- Carries one finger of a robot hand on the palm's back shell. Datum: the finger's base axis; "up" is along the straight finger.
- The finger has two lugs, 9.2 mm over both, of 4.3 mm radius. Its heels stop it at straight 4.5 mm below the axis, from 1.1 mm behind it backward.
- A 4 mm pivot, fixed in the lugs, must turn here.
- The shell's seat is 7.5 mm behind the axis and ends 4.5 mm below it. Its pocket runs from 6.8 mm on one side to 9.3 on the other, and 12.7 down.
- A flat strap, 2.5 x 1 mm, pulls 32 N. Its middle must pass 9.8 mm in front of the axis, 12 below.
- An opening spring rests one 7 mm leg here, with 24 N mm.
- A 0.5 mm sensor ribbon passes behind.
- 4.2 N, 82 mm above the axis, pushes the straight finger back: 344 N mm. Closing on nothing, it lands on the wider side at about 93 degrees with up to 340 N mm.
- 60 a year.

The finger's moments decide this shape. It is a fork on a solid foot, printed in PLA on its back, so the strap's pull runs along the layers. The cheeks start 2.7 mm above the bed and need support. The pivot bores are drilled to 4.1 mm.

Two 2 mm screws hold the foot, 10.3 mm below the axis. Pushed back, the knuckle tips over the seat's upper edge, 5.8 mm above them and 86.5 below the load: 4.2 x 86.5 / 5.8 = 63 N, or 31 N a screw.

The closing strap tips it the other way, and loads the screws more. It pulls 17.3 mm in front of the seat, and the foot turns on its chamfered lower edge, 1.8 mm below the screws: 32 x 17.3 / 1.8 = 308 N, or 154 N a screw. The screws are 9.5 mm long and reach 4.4 mm into the shell, 2.8 of it with full thread. That is pi x 2 x 2.8 = 17.6 mm2 at 8.8 MPa in shear, under half of what printed PLA takes.

The fork's floor, 4.5 mm below the axis, is the stop at straight. The near cheek is 4.1 mm thick against 1.6 on the far side, because the closing finger lands there. The foot runs on under it and rises behind it as a buttress, which passes the blow to the shell.

A post in front ends in an R6 lip and holds the strap out, so that it keeps its lever on the finger. The spring's leg lies under a ledge beside the ribbon's channel.

CAD program (FreeCAD, mm):

```python
"""Plain knuckle."""

import math

import FreeCAD as App
import Part
from FreeCAD import Vector

TAPPER = 2
SCREW_HOLES = {TAPPER: (4.4, 2.3, 1.6)}
PLAY, LEAD_IN, FAR = 0.2, 0.4, 60  # FAR: a cut of this length goes right through
BORE = 4.1
PIVOT_SEAT = -6.5
SLOT = 2.6
FORK = 4.9
FLOOR = 1.1  # of the windows
STOP, COIL_ROOM = 4.5, 4.1  # the shoulder that stops a joint at straight, and the spring's room
HOUSING_X = 9
SHOULDER_GAP = 0.3
WIRE = 0.6
COIL_R = 3.5
LEG_SLANT = 8
LEG_SEAT = 8
LEG_FLOOR = 2
STRAP_T = 1
RIBBON_WAY = 1.6
RIBBON_FLOOR = 3.4
KNUCKLE_X, KNUCKLE_BACK, KNUCKLE_FOOT, KNUCKLE_CHEEK = -PIVOT_SEAT, 7.5, 12.5, 4.8
KNUCKLE_SCREW_X, KNUCKLE_SCREW_Z, FOOT_FRONT = 4.4, -10.3, 2.4
KNUCKLE_WINDOW, KNUCKLE_FRONT = 7, -3
BUTTRESS_TOP = -1.8  # a plain knuckle's near cheek stops the closing finger, so the foot runs on under it and rises behind it to this z
STRAP_GUIDE, POST_TOP = (-9.8, (-12, 6)), -10  # a post on the knuckle holds the strap out here, on a round lip
CHUTE_X = 2.4


def ledge_y(z):
    """The face that a spring's leg bears on, so far from the pivot."""
    slant = math.radians(LEG_SLANT)
    return (COIL_R + WIRE / 2) / math.cos(slant) - z * math.tan(slant)


def block(x, y, z):
    """A box between two limits on each axis; one number stands for that much to each side."""
    limits = [v if isinstance(v, tuple) else (-v, v) for v in (x, y, z)]
    return Part.makeBox(*(high - low for low, high in limits), Vector(*(low for low, _ in limits)))


def across(corners, x0, x1):
    """A side profile of (y, z) corners, from x0 to x1."""
    points = [Vector(x0, y, z) for y, z in corners]
    return Part.Face(Part.makePolygon(points + points[:1])).extrude(Vector(x1 - x0, 0, 0))


def cheek(x0, x1):
    """A knuckle's round-topped cheek."""
    r = KNUCKLE_CHEEK
    shape = block((x0, x1), r, (-KNUCKLE_WINDOW, r))
    corners = [e for e in shape.Edges if e.CenterOfMass.z > r - 0.01 and abs(e.CenterOfMass.y) > r - 0.01]
    return shape.makeFillet(r - 0.1, corners)


foot = block((-KNUCKLE_X, HOUSING_X), (FOOT_FRONT, KNUCKLE_BACK), (-KNUCKLE_FOOT, -KNUCKLE_WINDOW))
back_edges = [e for e in foot.Edges
              if e.CenterOfMass.y > KNUCKLE_BACK - 0.01 and e.CenterOfMass.z < -KNUCKLE_WINDOW - 0.01]
foot = foot.makeChamfer(LEAD_IN, back_edges)

buttress = across([(KNUCKLE_CHEEK, -KNUCKLE_WINDOW), (KNUCKLE_BACK, -KNUCKLE_WINDOW),
                   (KNUCKLE_BACK, -STOP), (KNUCKLE_CHEEK, BUTTRESS_TOP)], FORK, HOUSING_X)

y, (z, r) = STRAP_GUIDE
post_x = CHUTE_X - PLAY
post = Part.makeCylinder(r, 2 * post_x, Vector(-post_x, y + STRAP_T / 2 + r, z), Vector(1, 0, 0))
post = post.common(block(post_x, (-FAR, KNUCKLE_FRONT), (-KNUCKLE_FOOT, POST_TOP)))

part = foot.multiFuse([
    block(FORK, (FLOOR, KNUCKLE_BACK), (-KNUCKLE_WINDOW, -STOP)),
    block(CHUTE_X - PLAY, (KNUCKLE_FRONT, FOOT_FRONT), (-KNUCKLE_FOOT, -KNUCKLE_WINDOW)),
    cheek(-KNUCKLE_X, -FORK),
    cheek(FORK, HOUSING_X),
    buttress,
    block(SLOT - SHOULDER_GAP, (FLOOR, LEG_FLOOR), (-STOP, -COIL_ROOM)),
    post,
]).removeSplitter()

# The pivot's bores, with chamfered mouths
part = part.cut(Part.makeCylinder(BORE / 2, 2 * FAR, Vector(-FAR, 0, 0), Vector(1, 0, 0)))
mouth = (BORE - PLAY) / 2
for x in (PIVOT_SEAT, FORK):
    part = part.cut(Part.makeCone(mouth + LEAD_IN, mouth, LEAD_IN, Vector(x, 0, 0), Vector(1, 0, 0)))

# The ribbon's channel is deepened for a leg of the spring, which lies under a ledge beside it
part = part.cut(block(RIBBON_WAY, (LEG_FLOOR, FAR), (-LEG_SEAT, 0)))
seat = [(LEG_FLOOR, 0), (ledge_y(0), 0), (ledge_y(LEG_SEAT), -LEG_SEAT), (LEG_FLOOR, -LEG_SEAT)]
part = part.cut(across(seat, -SLOT, 0))
part = part.cut(block(RIBBON_WAY, (RIBBON_FLOOR, FAR), (-FAR, 0)))

# Clearance holes for the knuckle's screws
clear = SCREW_HOLES[TAPPER][1]
for s in (-1, 1):
    start = Vector(s * KNUCKLE_SCREW_X, FOOT_FRONT, KNUCKLE_SCREW_Z)
    part = part.cut(Part.makeCylinder(clear / 2, KNUCKLE_BACK - FOOT_FRONT, start, Vector(0, 1, 0)))

result = part.removeSplitter()
Part.show(result)
```
